- Closes the dry end of a thruster's motor tube and lets its cable in. 160 a year.
- All lengths run from the tube's end face.
- Tube: 40 mm outside, 37 bore, with a lead-in 1.8 long.
- Three M2.5 rods run along the outside at radius 23, 120 degrees apart, and end 9 beyond the face. Their nuts are 5 across flats and 2.75 high.
- Cable fitting, on the axis: M8 x 1, shank 7 long with 5.4 of thread below its neck, flange 13 across, with an O-ring of 2 mm cord round its neck.
- Inside, the motor's guard ends 14.5 from the face. Slack motor leads must fit in the space between.
- Outside pressure 1.5 MPa, salt water, knocks on stones.

The sea pushes this cap on to the tube with 1.5 x π/4 x 37² = 1.6 kN, so the rods only have to hold it at the surface. I turn it from 6061 with a full flange, mill the flange down to three lugs, and anodise it against salt.

The spigot is 36.9 across and 7 long, with a groove 2.7 wide for a 2 mm O-ring, its root 34 across and so 1.5 below the tube's bore. It is hollowed to 29, which leaves room for the slack leads.

The flange is 4 thick, so 5 of each rod stands out for its nut. From there a cone rises to a flat face 15 across, enough for the fitting's flange. The cone starts at 38 across and leaves the nuts free to turn. It also thickens the end wall to 7 in the middle, which gives the M8 thread 5.5 of length below its O-ring seat.

The model, in OpenSCAD:

```openscad
// Pod nose.

$fn = 96;
eps = 0.01;

THIRD_ANGLES = [0, 120, 240];
GROOVE_W = 2.7;
GROOVE_DEPTH = 1.5;
SLIP = 0.1;  // play of a spigot in its bore
PORT_D = 8;
PORT_SEAT_D = 11.5;
PORT_SEAT = GROOVE_DEPTH;
POD_BORE = 37;
POD_SPIGOT = POD_BORE - SLIP;
ROD_R = 23;
ROD_HOLE = 2.7;
LUG_R = 3.3;
NOSE_D = 41;
NOSE_T = 4;
NOSE_H = 8;
NOSE_GROOVE = 2;
// [diameter, z]
NOSE = [[15, -NOSE_H], [38, -NOSE_T], [POD_SPIGOT, -NOSE_T], [POD_SPIGOT, 6.2], [POD_BORE - 1, 7]];
NOSE_BORE = [[29, -1], [29, 7 + eps]];

// The solid between the z axis and an outline of [diameter, z].
module turn(outline) {
    rotate_extrude()
        polygon([
            [0, outline[0][1]],
            for (p = outline) [p[0] / 2, p[1]],
            [0, outline[len(outline) - 1][1]]
        ]);
}

// A round flange with lugs for tie rods or bolts, blended into it.
module lugged(d, rod_r, lug_r, angles = THIRD_ANGLES, blend = 4.5) {
    offset(r = -blend) offset(delta = blend) {
        circle(d = d);
        for (at = angles)
            rotate(at) translate([rod_r, 0]) circle(lug_r);
    }
}

// An outside groove from z upward.
module groove(root_d, z, width) {
    rotate_extrude()
        translate([root_d / 2, z]) square([4, width]);
}

module seal_groove(bore_d, z, depth = GROOVE_DEPTH) {
    groove(bore_d - 2 * depth, z, GROOVE_W);
}

// A hole upward from the origin, with a seat at its mouth.
module port(depth) {
    translate([0, 0, -eps]) {
        cylinder(d = PORT_D, h = depth + eps);
        cylinder(d = PORT_SEAT_D, h = PORT_SEAT + eps);
    }
}

module nose_cap(outline) {
    difference() {
        union() {
            turn(outline);
            translate([0, 0, -NOSE_T])
                linear_extrude(NOSE_T) lugged(NOSE_D, ROD_R, LUG_R);
        }
        turn(NOSE_BORE);
        seal_groove(POD_BORE, NOSE_GROOVE);
        for (at = THIRD_ANGLES)
            rotate(at) translate([ROD_R, 0, -NOSE_T - eps])
                cylinder(d = ROD_HOLE, h = NOSE_T + 2 * eps);
    }
}

difference() {
    nose_cap(NOSE);
    translate([0, 0, -NOSE_H]) port(NOSE_H);
}
```
